Sheet packs are stored on wheeled cassettes, each with four wheels. Design the axle for one wheel, the same at every corner. Distances run outward from the outer face of the cassette's side.

- The side is a tube, 40 wide with 5 mm walls, with a 20 mm hole through both walls.
- The wheel turns on two 6004 bearings, bore 20, each 12 wide, whose inner rings measure 27 outside. They start at 15.
- At the front corners a 12 mm thick latch swings on the axle, between side and wheel. Its bore is 26.5.
- A full cassette weighs 1,090 kg. The rail carries the wheel at 35. On uneven rails the cassette may stand on two wheels.
- 160 a year, in grinding dust.

At 160 a year this is a bar job for the lathe, in S355 because it is welded and well loaded.

A quarter of the cassette is 2.67 kN. At 35 mm it bends the axle with 93 N m where it enters the side, or 123 MPa on 19.8 mm diameter. Standing on two wheels doubles that to 245 MPa, still below the 345 MPa yield of S355 bar this thick.

The inner end is 45 mm long. It passes both walls, which share the bending, and stands 5 mm out for a weld on the far side. The 26 mm collar does two jobs in its 15 mm: it is the latch's pivot and the shoulder for the inner bearing ring.

The outer end is 19.98 mm, so the bearings slide on by hand. A groove 19 mm in diameter and 1.3 mm wide, right behind the second bearing, takes a standard circlip. The end runs on to 28 mm to back the groove.

The model, in FreeCAD:

```python
"""Stub axle. z = 0 is the bearings' shoulder; the long end is welded in the cassette's side."""

import FreeCAD as App
import Part
from FreeCAD import Vector

LEAD_IN = 0.5
SEAT_PLAY = 0.02
WELD_PLAY = 0.2
SIDE_W = 40
CASSETTE_W = 2140
WHEEL_BEARING = dict(bore=20, outside=42, wide=12, ring=27)  # 6004, two in each wheel
BEARINGS_W = 2 * WHEEL_BEARING["wide"]
BEARING_X = 1085
STUB_COLLAR = 26
STUB_END = 28
STUB_COLLAR_L, STUB_L, STUB_HOLE = BEARING_X - CASSETTE_W / 2, SIDE_W + 5, 20
CLIP_GROOVE = 19
CLIP_SLOT = 1.3


def sleeve(bore, outside, long):
    return Part.makeCylinder(outside / 2, long).cut(Part.makeCylinder(bore / 2, long))


bottom = -(STUB_COLLAR_L + STUB_L)
collar = Part.makeCylinder(STUB_COLLAR / 2, STUB_COLLAR_L, Vector(0, 0, -STUB_COLLAR_L))
long_end = Part.makeCylinder((STUB_HOLE - WELD_PLAY) / 2, STUB_L, Vector(0, 0, bottom))
seat = Part.makeCylinder((WHEEL_BEARING["bore"] - SEAT_PLAY) / 2, STUB_END)
axle = collar.multiFuse([long_end, seat]).removeSplitter()

ends = [
    e for e in axle.Edges
    if min(abs(e.CenterOfMass.z - bottom), abs(e.CenterOfMass.z - STUB_END)) < 1e-4
]
axle = axle.makeChamfer(LEAD_IN, ends)

clip_groove = sleeve(CLIP_GROOVE, STUB_COLLAR, CLIP_SLOT)
axle = axle.cut(clip_groove.translated(Vector(0, 0, BEARINGS_W)))

result = axle
Part.show(result)
```
